This lower hull half of a folding toy quadcopter carries four arms, a circuit-board frame and the battery door. Measured from the ground midway between the rotors (x left, y aft, z up, mm), the upper shell meets it at z 18 on an outline 81 x 36; each arm's hub, 7.7 across with a 3.6 bore, has its underside at z 14.9 over (±22.2, -27.4) or (±19.2, 30), and its 6 mm beam swings 104° toward mid-flank from 34° ahead of abeam in front, 23° behind it at the rear, with two 0.6 leads passing below the hub. The frame's underside is at z 14.5, carried at (±13.2, -13) and (±13.2, 11), and as a detent its four sprung leaves each press a nose into a notch in one hub, from inboard; the door, 22.6 wide from y -19.8 to 24, lies flush at z 5, with two tongues at the tail and a 9 mm latch catching at y -22.9. A 3 mm power button comes out through the left flank at y -1, z 18, half in each shell. A bad landing lifts one arm with 5.4 N, 20 mm from its pivot; 100,000 are needed yearly.

Many small seats in one thin shell, at this volume, call for injection-moulded ABS with 1 mm walls.

- **Pivots:** a 3.4 mm post stands on a 4.6 mm seat at z 14.7, which leaves 0.2 mm under the hub. It rises to z 18.3, so an arm stands by itself while the hull is open. A 1.6 mm hole and a 3 mm counterbore take a screw from below into the upper shell.
- **Lugs:** the sides of each mouth stop the beam at both ends of its swing. A gallery about 1.4 mm high under the hub passes the leads.
- **Frame:** four 3 mm posts end 0.7 mm above the frame's underside, to locate it, and have 1.1 mm pilots for screws.
- **Hatch:** it clears the door's plate by 0.2 mm. A 5 mm sill between the tongues keeps the door's tail from sinking in.
- **Seam:** four ribs, 1.5 mm high, locate the upper shell.

An oval opening in the front needs the mould's only slide.

The model, in CadQuery:

```python
"""Belly shell."""

import math

import cadquery as cq

WALL = 1.0
DRAFT = 1.0
SLOPE = math.tan(math.radians(DRAFT))
FINE_DRAFT = 0.6
FINE_SLOPE = math.tan(math.radians(FINE_DRAFT))  # draft of ribs and bores
ROTOR_XY = 38  # the rotors stand on a square
FRONT_ARM, FRONT_SWEEP = 19, -34  # pivot to rotor, and the open arm's angle from +x
REAR_ARM, REAR_SWEEP = 20.4, 23
FOLD = 104
SEAM_Z, SOLE_Z = 18, 5
PLAN = [(0, -38.6), (7.3, -37.5), (12.2, -34.8), (15.7, -30.5), (17.6, -24), (18, -16), (18.1, -4), (17.8, 7), (16.3, 18), (13.8, 27), (9.6, 35), (4.6, 40.6), (0, 42.3)]
SOLE = [(0, -26), (5, -25.6), (8.7, -24.4), (11.4, -22), (12.7, -18), (13, -13), (13, -4), (12.9, 6), (12.4, 15), (10.8, 21.5), (7.8, 26), (4, 28), (0, 28.5)]
NECK = 5  # the point of the outline where the head ends and the wings begin
BELLY_ROWS = [(SOLE_Z, 1, 1, 62), (6.3, 0.66, 0.8, 50), (9, 0.33, 0.56, 32), (13, 0.12, 0.3, 23), (SEAM_Z, 0, 0, 20)]
LUG_R, LUG_BACK = 5.1, 15
LUG_FLARE_CLOSED, LUG_FLARE_OPEN = 15, 6
LUG_Z0 = 12.4
LUG_LOW_CHAMFER = 0.5
CHEEK_Z0 = 14.7
PIVOT_D = 3.4
PIVOT_SPLIT_Z = 18.3
PIVOT_SEAT_D = 4.6
PIVOT_SHIFT = 0.08  # the posts stand toward the closed side, where the detent presses the open arm's bore on them, so that their play doesn't slacken its leaf
BOARD_SCREW_L = 6
PILOT_D, CLEAR_D, HEAD_BORE_D, PIVOT_SCREW_Z = 1.1, 1.6, 3, 13.7
BEAM_W = 6
CHIN_Z, CHIN_W, CHIN_H = 12.8, 7.6, 5.8
TABS = [(13, -24, 5.2), (11.6, 20.5, 5.2)]  # x, y and the underside
TAB_W, TAB_L = 1.7, 3.4
GUIDES = [(0, -37.5, 90), (17, -7, 180), (-17, -7, 0), (0, 41.1, -90)]  # ribs that locate the canopy
GUIDE_H = 1.5
POSTS = [(x, y) for x in (-13.2, 13.2) for y in (-13, 11)]
POST_D = 3
POST_SPIGOT = 0.7
DOOR = [(11.3, -19.8), (11.3, 15), (7.2, 24)]
DOOR_GAP = 0.2
DOOR_CORNER_R = 1.5
SILL_W, SILL_L = 5, 1  # a sill between the tongues keeps the hooked end from sinking in
LATCH_W = 9
LATCH_T = 1.2
LATCH_GAP = 1.9
DECK_Z = 14.5
SWITCH_Y = -1
KNOB_D = 3
KNOB_PLAY = 0.2
CAP_X = 15.6
FLOOR_Z = SOLE_Z + WALL
LATCH_Y = DOOR[0][1] - LATCH_GAP - LATCH_T


def polar(r, angle):
    return cq.Vector(r * math.cos(math.radians(angle)), r * math.sin(math.radians(angle)), 0)


def both_sides(half):
    """A half outline with its mirror image across x = 0."""
    return [*half, *[(-x, y) for x, y in reversed(half) if x]]


class Corner:
    """One corner of the craft: side is 1 on the left, end is -1 in front."""

    def __init__(self, side, end):
        length, sweep = (FRONT_ARM, FRONT_SWEEP) if end < 0 else (REAR_ARM, REAR_SWEEP)
        self.heading = sweep if side > 0 else 180 - sweep
        self.folds = -side * end  # 1: anticlockwise from above
        self.pivot = cq.Vector(side * ROTOR_XY, end * ROTOR_XY, 0) - polar(length, self.heading)

    def place(self, body):
        if self.folds < 0:
            body = body.mirror("XZ")
        return body.rotate((0, 0, 0), (0, 0, 1), self.heading).translate(self.pivot)


CORNERS = [Corner(1, -1), Corner(-1, -1), Corner(1, 1), Corner(-1, 1)]


def spline_like(points, pattern, tangents):
    """A spline that is spaced as the pattern is, so that the sections of a loft match point for point."""
    spacing = [0.0]
    for a, b in zip(pattern, pattern[1:]):
        spacing.append(spacing[-1] + math.dist(a, b))
    return cq.Edge.makeSpline([cq.Vector(*p) for p in points], tangents=[cq.Vector(*t) for t in tangents], parameters=spacing)


def plan_wire(half, z, inset=0.0):
    """The hull's outline at one height, set in by inset."""
    ring = [(-half[1][0], half[1][1]), *half, (-half[-2][0], half[-2][1])]
    points = []
    for (xa, ya), (x, y), (xb, yb) in zip(ring, ring[1:], ring[2:]):
        run = math.hypot(xb - xa, yb - ya)
        points.append((x - inset * (yb - ya) / run, y + inset * (xb - xa) / run))
    head = spline_like(both_sides(points[NECK::-1]), both_sides(PLAN[NECK::-1]), [(0, -1), (0, 1)])
    wings = spline_like(both_sides(points[NECK:]), both_sides(PLAN[NECK:]), [(0, 1), (0, -1)])
    return cq.Wire.assembleEdges([head, wings]).moved(cq.Location(cq.Vector(0, 0, z)))


def belly_body(inset=0.0):
    """The belly as a solid; with an inset, the room inside it."""
    wires = []
    for z, across, along, lean in BELLY_ROWS:
        half = [(x + across * (sx - x), y + along * (sy - y)) for (x, y), (sx, sy) in zip(PLAN, SOLE)]
        rise = inset if z == SOLE_Z else 1.05 * inset * math.sin(math.radians(lean))
        wires.append(plan_wire(half, z + rise, 1.05 * inset * math.cos(math.radians(lean))))
    return cq.Workplane(obj=cq.Solid.makeLoft(wires))


def lug_wire(z, inset):
    r = LUG_R - inset
    closed, mouth = polar(r, LUG_FLARE_CLOSED - 90), polar(r, 90 - LUG_FLARE_OPEN)
    mouth_back = mouth + polar(LUG_BACK, 180 - LUG_FLARE_OPEN)
    closed_back = closed + polar(LUG_BACK, 180 + LUG_FLARE_CLOSED)
    return (
        cq.Workplane("XY", origin=(0, 0, z))
        .moveTo(closed.x, closed.y)
        .threePointArc((r, 0), (mouth.x, mouth.y))
        .lineTo(mouth_back.x, mouth_back.y)
        .lineTo(closed_back.x, closed_back.y)
        .close()
        .val()
    )


def lug_body(levels):
    """A lug's outline through (z, inset) levels, drafted from the seam."""
    wires = [lug_wire(z, inset + abs(z - SEAM_Z) * SLOPE) for z, inset in levels]
    return cq.Workplane(obj=cq.Solid.makeLoft(wires, True))


def lug_mouth(cheek_z):
    """The room that the beam sweeps between the seam and one cheek. Its ends are the arm's stops."""
    half = BEAM_W / 2
    stop = polar(half, FOLD + 90)
    far = stop + polar(8, FOLD)
    return (
        cq.Workplane("XY", origin=(0, 0, SEAM_Z))
        .polyline([(0, -half), (8, -half), (8, 7), (far.x, far.y), (stop.x, stop.y)])
        .close()
        .extrude(cheek_z - SEAM_Z, taper=FINE_DRAFT)
    )


def lower_lug_room():
    return lug_body([(LUG_Z0 + WALL + 0.1, WALL), (SEAM_Z, WALL)]).union(lug_mouth(CHEEK_Z0))


def knob_hole():
    return cq.Workplane("YZ", origin=(CAP_X, SWITCH_Y, SEAM_Z)).circle(KNOB_D / 2 + KNOB_PLAY).extrude(4)


def chin_opening(length=14.0):
    return cq.Workplane("XZ", origin=(0, -29, CHIN_Z)).ellipse(CHIN_W / 2, CHIN_H / 2).extrude(length)


def post(d, z0, z1, slope=FINE_SLOPE):
    """A drafted round that is d across at its free end z1."""
    root = d / 2 + abs(z1 - z0) * slope
    up = cq.Vector(0, 0, 1 if z1 > z0 else -1)
    return cq.Workplane(obj=cq.Solid.makeCone(root, d / 2, abs(z1 - z0), cq.Vector(0, 0, z0), up))


def door_opening(z, height):
    return (
        cq.Workplane("XY", origin=(0, 0, z))
        .polyline(both_sides(DOOR))
        .close()
        .offset2D(DOOR_GAP, "intersection")
        .extrude(height)
        .edges("|Z")
        .fillet(DOOR_CORNER_R + DOOR_GAP)
    )


def tab(height=6):
    """A tab that widens upward from its underside at z = 0."""
    grow = height * SLOPE
    low = cq.Sketch().rect(TAB_W, TAB_L).vertices().fillet(0.4)
    high = cq.Sketch().rect(TAB_W + 2 * grow, TAB_L + 2 * grow).vertices().fillet(0.4 + grow)
    return cq.Workplane("XY").placeSketch(low, high.moved(cq.Location(cq.Vector(0, 0, height)))).loft()


def at_guide(body, x, y, angle):
    return body.rotate((0, 0, 0), (0, 0, 1), angle).translate((x, y, 0))


seat = (
    post(PIVOT_SEAT_D, LUG_Z0 + WALL, CHEEK_Z0, SLOPE)
    .union(post(PIVOT_D, CHEEK_Z0, PIVOT_SPLIT_Z, SLOPE))
    .faces(">Z")
    .edges()
    .chamfer(0.3)
)
board_post = post(POST_D, SOLE_Z, DECK_Z + POST_SPIGOT, SLOPE).faces(">Z").edges().chamfer(0.3)

# the room inside, less the posts, their webs and the guides' ribs
room = belly_body(WALL)
for x, y in POSTS:
    room = room.cut(board_post.translate((x, y, 0)))
    web = cq.Workplane("XY", origin=(x * 1.25, y, SOLE_Z)).rect(5, WALL + 0.1).extrude(DECK_Z - SOLE_Z - 1, taper=FINE_DRAFT)
    room = room.cut(web)
rib_h = SEAM_Z - SOLE_Z
rib_grow = 2 * rib_h * FINE_SLOPE
rib = (
    cq.Workplane("XY", origin=(0, 0, SOLE_Z + GUIDE_H))
    .rect(3 + rib_grow, WALL - 0.1 + rib_grow)
    .extrude(rib_h, taper=FINE_DRAFT)
)
for x, y, angle in GUIDES:
    room = room.cut(at_guide(rib, x, y, angle))

# hull, lugs and tabs
belly = belly_body()
lug = lug_body([(LUG_Z0, LUG_LOW_CHAMFER), (LUG_Z0 + LUG_LOW_CHAMFER, 0), (SEAM_Z, 0)])
for c in CORNERS:
    belly = belly.union(c.place(lug))
for x, y, z in TABS:
    belly = belly.union(tab().translate((x, y, z))).union(tab().translate((-x, y, z)))

belly = belly.cut(room)
lug_room = lower_lug_room()
for c in CORNERS:
    belly = belly.cut(c.place(lug_room))
for c in CORNERS:
    belly = belly.union(c.place(seat.translate((0, -PIVOT_SHIFT, 0))))

guide = cq.Workplane("XY", origin=(0.8, 0, SEAM_Z)).rect(1.3, WALL - 0.1).extrude(GUIDE_H, taper=3)
for x, y, angle in GUIDES:
    belly = belly.union(at_guide(guide, x, y, angle))

# screw holes
belly = belly.cut(
    cq.Workplane("XY", origin=(0, 0, DECK_Z + POST_SPIGOT))
    .pushPoints(POSTS)
    .circle(PILOT_D / 2)
    .extrude(-(BOARD_SCREW_L - 1))
)
head_bore = cq.Workplane("XY", origin=(0, 0, LUG_Z0)).circle(HEAD_BORE_D / 2).extrude(PIVOT_SCREW_Z - LUG_Z0)
clear_bore = post(CLEAR_D, PIVOT_SPLIT_Z, PIVOT_SCREW_Z)
for c in CORNERS:
    for bore in (head_bore, clear_bore):
        belly = belly.cut(c.place(bore.translate((0, -PIVOT_SHIFT, 0))))

# door, latch and sill
belly = belly.cut(door_opening(SOLE_Z - 1, WALL + 2))
belly = belly.cut(
    cq.Workplane("XY", origin=(0, LATCH_Y - 0.05, SOLE_Z)).box(LATCH_W + 1, 4, 3 * WALL, centered=(True, False, True))
)
edge, under = DOOR[-1][1] + DOOR_GAP, FLOOR_Z + 0.05
sill = (
    cq.Workplane("YZ")
    .polyline([
        (edge, FLOOR_Z - 0.1),
        (edge + 1.6, FLOOR_Z - 0.1),
        (edge + 0.8, under + WALL),
        (edge - DOOR_GAP - SILL_L, under + WALL),
        (edge - DOOR_GAP - SILL_L, under + 0.3),
        (edge - 0.7, under),
        (edge, under),
    ])
    .close()
    .extrude(SILL_W / 2, both=True)
)
belly = belly.union(sill)

belly = belly.cut(chin_opening()).cut(knob_hole())

result = belly
```
